A friction ring is needed for a motor's holding brake, 3,000 times a year. It sits on a steel disc 2 mm thick and 86 mm across, with twelve half-round notches of 5 mm in its rim and a toothed bore about 71 mm wide. The disc turns at up to 4,030 rpm. To hold the shaft, two flat steel plates squeeze the ring with 960 N, and it must pass 28 N m to the disc. The plates are kept apart by sleeves so that 15.8 mm, less the 7.8 mm of the moving plate, remains for the ring when closed; 0.2 mm more opens on release. The sleeves, 9 mm thick, stand at radius 51.5. Wear of 0.3 mm is allowed, and the brake has no adjustment.

Two glued rings would add the scatter of the glue to a gap of 0.2 mm. So one ring of phenolic friction compound is pressed and cured round the disc's rim, then skimmed on both faces to 8 mm. That leaves 3 mm over each side of the disc, ten times the wear allowed.

The ring runs from 75 to 92 mm. Its rim passes the sleeves, whose inner sides lie at radius 47, with 1 mm to spare. Each face has about 2,150 mm², so 960 N presses it with 0.45 MPa. At a mean radius of 41.75 mm, 28 N m needs a friction of 0.35.

The compound fills the disc's twelve notches, which key it. At radius 43 they share 650 N, or 54 N each. The inner and outer walls slope by 2° from the middle, so both halves of the mould come away.

The model, in build123d:

```python
"""Brake lining. About the disc, which stands on z = 0."""

import math
from build123d import *

DISC_D, DISC_T, DISC_NOTCHES, DISC_NOTCH_D = 86, 2, 12, 5
LINING_D, LINING_ID, LINING_T = 92, 75, 8  # moulded round the disc's notched rim
HUB_TEETH = 26
HUB_MODULE = 2.5


def tan(degrees):
    return math.tan(math.radians(degrees))


def polar(r, degrees):
    return r * math.cos(math.radians(degrees)), r * math.sin(math.radians(degrees))


def rounded(corners):
    """A flat face through corners (x, y) or (x, y, radius)."""
    face = Face(Wire.make_polygon([c[:2] for c in corners]))
    for x, y, *radius in corners:
        if radius and radius[0]:
            face = face.fillet_2d(radius[0], [face.vertices().sort_by_distance((x, y, 0))[0]])
    return face if face.normal_at().Z > 0 else -face


def spin(corners, mode=Mode.ADD):
    """Revolves a half section, given as (radius, z) or (radius, z, fillet), into the piece in hand."""
    return revolve(Plane.XZ * rounded(corners), Axis.Z, mode=mode)


def teeth(count, module, root_d, tip_d, thicker=0, helix=0):
    """The outline of an involute wheel of 20 degrees, with a tooth on +x."""
    pitch_r = count * module / math.cos(math.radians(helix)) / 2
    pressure = math.atan(tan(20) / math.cos(math.radians(helix)))
    base = pitch_r * math.cos(pressure)

    def half(r):
        roll = math.acos(min(base / r, 1))
        return math.degrees(math.pi / 2 / count + thicker / 2 / pitch_r + math.tan(pressure) - pressure - math.tan(roll) + roll)

    root, tip, edges = root_d / 2, tip_d / 2, []
    for i in range(count):
        a = i * 360 / count
        rise, fall = ([polar(r, a + side * half(r)) for r in radii] for side, radii in ((-1, (root, (root + tip) / 2, tip)), (1, (tip, (root + tip) / 2, root))))
        gap_end = polar(root, a + 360 / count - half(root))
        edges += [Edge.make_three_point_arc(*rise), Edge.make_three_point_arc(rise[2], polar(tip, a), fall[0]), Edge.make_three_point_arc(*fall), Edge.make_three_point_arc(fall[2], polar(root, a + 180 / count), gap_end)]
    return Face(Wire(edges))


def make_brake_disc():
    pitch_d = HUB_TEETH * HUB_MODULE
    spline = teeth(HUB_TEETH, HUB_MODULE, pitch_d - 1.5 * HUB_MODULE, pitch_d + 2.3 * HUB_MODULE)
    with BuildPart() as plate:
        with BuildSketch():
            Circle(DISC_D / 2)
            add(spline, mode=Mode.SUBTRACT)
            with PolarLocations(DISC_D / 2, DISC_NOTCHES):  # key the lining to it
                Circle(DISC_NOTCH_D / 2, mode=Mode.SUBTRACT)
        extrude(amount=DISC_T)
    return plate.part


stock = 0

inner, outer, middle, reach = LINING_ID / 2, LINING_D / 2, DISC_T / 2, LINING_T / 2 + stock
draft, steel = reach * tan(2), make_brake_disc()
with BuildPart() as lining:
    spin([(inner + draft, middle - reach), (outer - draft, middle - reach), (outer, middle), (outer - draft, middle + reach), (inner + draft, middle + reach), (inner, middle)])
    add(steel, mode=Mode.SUBTRACT)

result = lining.part
```
